Inside the back half of a locket we need something that guides the lid home, latches it and keeps a picture window in. Take the back's edge as datum. Both halves are ovals of 29.4 x 23.9 mm inside, and the lid's wall is straight for 1.2 mm above the datum. The lid's hinge axis is 0.8 mm outside one long wall. In the middle of the other long side its 0.3 mm wall has a slot 1.8 mm long, from 0.3 to 1.15 mm up. The window, 23.6 mm wide, sits with its edge 0.83 mm below the datum, and a lining of 28.1 x 22.6 mm must drop through. A fingernail should open the lid with 4 N or less, 2,000 times. It touches skin, so no nickel; 10,000 a year.

A latch that flexes 2,000 times wants spring metal, so this is a hoop of 0.4 mm phosphor bronze strip, embossed flat and wrapped round an oval mandrel. It leaves 0.08 mm to both walls, for solder below and running room above. Its foot, 0.75 mm down, overlaps the window's long sides by 0.33 mm.

One end stays free as a tongue, 9 mm from root to nib. The lid bends it 0.3 mm, which gives at most 1.5 x 110,000 x 0.4 x 0.3 / 9² = 244 MPa. The nib's 45 degree flanks let the lid ride over both ways, and its lower flank stays sprung 0.17 mm in the slot.

The opening force sets the tongue's length. With 7.5 mm I estimate 3 N to open it waxed, but 5 N dry, which misses the brief by 1 N. The force falls with the cube of the length, so 9 mm brings it to 3 x (7.5 / 9)³ = 1.7 N waxed and 5 x (7.5 / 9)³ = 2.9 N dry.

The top rises from 0.8 mm at the hinge to 1.5 mm at the tip, to carry the nib. A projection at the root takes a weld, since soft solder would peel there; its 2,000 openings are to be tested.

The part in CadQuery (millimetres):

```python
"""Rim."""

import cadquery as cq

LENGTH, WIDTH, SHEET = 30, 24.5, 0.3
DEPTH = 3.6
RIM_SHEET = 0.4
RIM_LOW, RIM_HEIGHT = 0.8, 1.3  # above the ledge: it rises evenly from the hinge, to give the nib room
RIM_FOOT = 0.75  # below the ledge
RIM_GAP = 0.08  # solder in the body, and running room in the lid
RIM_INSET = SHEET + RIM_GAP
RIM_SLOPE = (RIM_HEIGHT - RIM_LOW) / (WIDTH - 2 * RIM_INSET - RIM_SHEET)
TONGUE = 9  # from the nib to the root, long enough to open easily when dry; a shim keeps the solder off it
WELD_LENGTH, WELD_HEIGHT, WELD_Z = 1.5, 0.4, -0.3  # a projection on the rim's foot is welded to the wall, and holds the tongue's root
TONGUE_TIP, RIM_SEAM = 1.1, 0.1  # past the nib, and the gap to the rim's other end
TIP_HEIGHT = 1.5  # only the tongue's tip, which springs clear of the lid's corner, stands this high to carry the nib
NIB_Z, NIB_LENGTH, NIB_TOP = 0.63, 0.6, 0.4  # height above the ledge, and its flat top; the flanks slope at 45 degrees
CATCH = 0.3  # the lid's edge springs the tongue in by this much, with about 1.5 N; about 1.7 N at the lip opens it waxed, and 2.9 N dry


def oval(inset=0):
    """Half axes of a shell's outline, inset from its outside."""
    return WIDTH / 2 - inset, LENGTH / 2 - inset


def nib(inset=0):
    """The solid form of the nib on the rim, inset from its outside; it starts inside the strip."""
    sections = [
        cq.Sketch()
        .rect(NIB_LENGTH + 2 * down, NIB_TOP + 2 * down)
        .vertices()
        .fillet(NIB_TOP / 4 + down)
        .moved(cq.Location((0, 0, -down)))
        for down in (0, CATCH + 2 * RIM_GAP)
    ]
    return (
        cq.Workplane("YZ", origin=(WIDTH / 2 - SHEET + CATCH - inset, 0, NIB_Z))
        .placeSketch(*sections)
        .loft(ruled=True)
    )


def projection(inset=0):
    """The solid form of the weld projection, inset from its outside; it starts inside the strip and bridges the solder gap."""
    length = cq.Workplane("XY", origin=(WIDTH / 2, TONGUE + WELD_LENGTH / 2, WELD_Z)).box(WIDTH, WELD_LENGTH, WELD_HEIGHT)
    return (
        cq.Workplane("XY", origin=(0, 0, WELD_Z))
        .ellipse(*oval(SHEET + inset))
        .ellipse(*oval(RIM_INSET + RIM_GAP + inset))
        .extrude(WELD_HEIGHT / 2, both=True)
        .intersect(length)
    )


seam = (
    cq.Workplane("XY", origin=(WIDTH / 2, -TONGUE_TIP - RIM_SEAM / 2, -RIM_FOOT))
    .rect(WIDTH / 2, RIM_SEAM)
    .extrude(DEPTH)
)
hoop = (
    cq.Workplane("XY", origin=(0, 0, -RIM_FOOT))
    .ellipse(*oval(RIM_INSET))
    .ellipse(*oval(RIM_INSET + RIM_SHEET))
    .extrude(DEPTH)
    .cut(seam)
)

above = (
    cq.Workplane(cq.Plane((0, 0, (RIM_LOW + RIM_HEIGHT) / 2), (1, 0, RIM_SLOPE), (-RIM_SLOPE, 0, 1)))
    .rect(2 * LENGTH, 2 * LENGTH)
    .extrude(DEPTH)
)
tongue = (
    cq.Workplane("YZ")
    .polyline([(-TONGUE_TIP, RIM_LOW), (TONGUE, RIM_LOW), (TONGUE_TIP, TIP_HEIGHT), (-TONGUE_TIP, TIP_HEIGHT)])
    .close()
    .extrude(WIDTH)
    .intersect(hoop)
)

rim = (
    hoop.cut(above)
    .union(tongue)
    .union(nib())
    .cut(nib(RIM_SHEET))
    .union(projection())
    .cut(projection(RIM_SHEET))
)

result = rim
```
